A telescopic stay holds a caravan window open. Its tube needs an end piece that pivots in a forked bracket on the pane. Distances are along the stay from the pivot's axis.

- The tube is 12.7 mm outside and 10.7 mm inside, and its end is at 12 mm.
- A 2.5 mm spring pin crosses the tube at 17.5 mm, parallel to the pivot.
- The pivot is a 3 mm rivet. The fork's slot is 4.8 mm wide, and its floor lies 6.5 mm from the pivot's axis.
- A hand puts 150 N on the pane's lower edge, 476 mm from the hinge. With the window fully open, the two stays hold against this at a lever of 95 mm, so each pushes or pulls with 375 N. The stay swings 13° in use.
- The joint must turn freely without grease, outdoors, from -30 to 60 °C.
- Two per window, 20,000 a year.

Push and pull take separate ways through this piece. A 1 mm flange, 12.1 mm across, meets the tube's end and takes the push. The spring pin takes the pull.

I mould it in PA6-GF30, which turns on a steel rivet without grease. The eye is 4.4 mm thick, for 0.4 mm of play in the fork, and its 5 mm radius clears the slot's floor by 1.5 mm. The rivet hole is 3.2 mm. Beside it 30 mm² of plastic remain, so 375 N gives 12.5 MPa.

A short cone leads from the flat eye into the flange. The spigot is 10.35 mm across and 12 mm long, a loose fit in raw tube, with a chamfered end. A 6 mm core keeps its wall near 2.2 mm, where the pin bears with about 34 MPa. Even moist and at 60 °C the plastic takes over 60 MPa, so eye and spigot both hold. Both cross holes are parallel, so they lie in the mould's pull and only the core needs a slide.

CAD program (FreeCAD, mm):

```python
"""Stay eye. Plugs the tube's lower end: its flange takes the push, the cross pin the pull. The origin is the pane pivot."""

from math import radians, tan

import FreeCAD as App
import Part
from FreeCAD import Vector

DRAFT = 1
SLIP = 0.35
EYE_R = 5
EYE_T = 4.4
EYE_NECK = 8
EYE_HOLE = 3.2
TUBE_D = 12.7
TUBE_FROM = 12
CROSS_D = 2.5
CROSS_AT = 5.5
TUBE_WALL = 1
SPIGOT_L = 12
SPIGOT_BORE = 6
FLANGE_T = 1
BORE = TUBE_D - 2 * TUBE_WALL


def drafted(d, length):
    """A pin or cored hole of that mean diameter, which narrows upward by half the usual draft."""
    lean = length / 2 * tan(radians(DRAFT / 2))
    return Part.makeCone(d / 2 + lean, d / 2 - lean, length)


def spigot_core():
    core = drafted(SPIGOT_BORE, SPIGOT_L)
    return core.rotated(Vector(0, 0, 0), Vector(1, 0, 0), 180).translated(Vector(0, 0, TUBE_FROM + SPIGOT_L))


flange = TUBE_FROM - FLANGE_T
x = -EYE_T / 2
arc = Part.Arc(Vector(x, -EYE_R, 0), Vector(x, 0, -EYE_R), Vector(x, EYE_R, 0)).toShape()
sides = Part.makePolygon([
    Vector(x, EYE_R, 0), Vector(x, EYE_R, flange), Vector(x, -EYE_R, flange), Vector(x, -EYE_R, 0),
])
eye = Part.Face(Part.Wire([arc] + sides.Edges)).extrude(Vector(EYE_T, 0, 0))

neck = Part.makeCone(EYE_T / 2 - 0.2, EYE_NECK / 2, 3, Vector(0, 0, flange - 3))
collar = Part.makeCylinder(BORE / 2 + 0.7, FLANGE_T, Vector(0, 0, flange))
spigot = Part.makeCylinder((BORE - SLIP) / 2, SPIGOT_L, Vector(0, 0, TUBE_FROM))
rim = [e for e in spigot.Edges if e.BoundBox.ZMin > TUBE_FROM + SPIGOT_L - 0.1]
spigot = spigot.makeChamfer(0.5, rim)

holes = [
    Part.makeCylinder(d / 2, 2 * TUBE_D, Vector(-TUBE_D, 0, z), Vector(1, 0, 0))
    for d, z in ((EYE_HOLE, 0), (CROSS_D, TUBE_FROM + CROSS_AT))
]

result = eye.multiFuse([neck, collar, spigot]).cut(spigot_core())
for hole in holes:
    result = result.cut(hole)
result = result.removeSplitter()
Part.show(result)
```
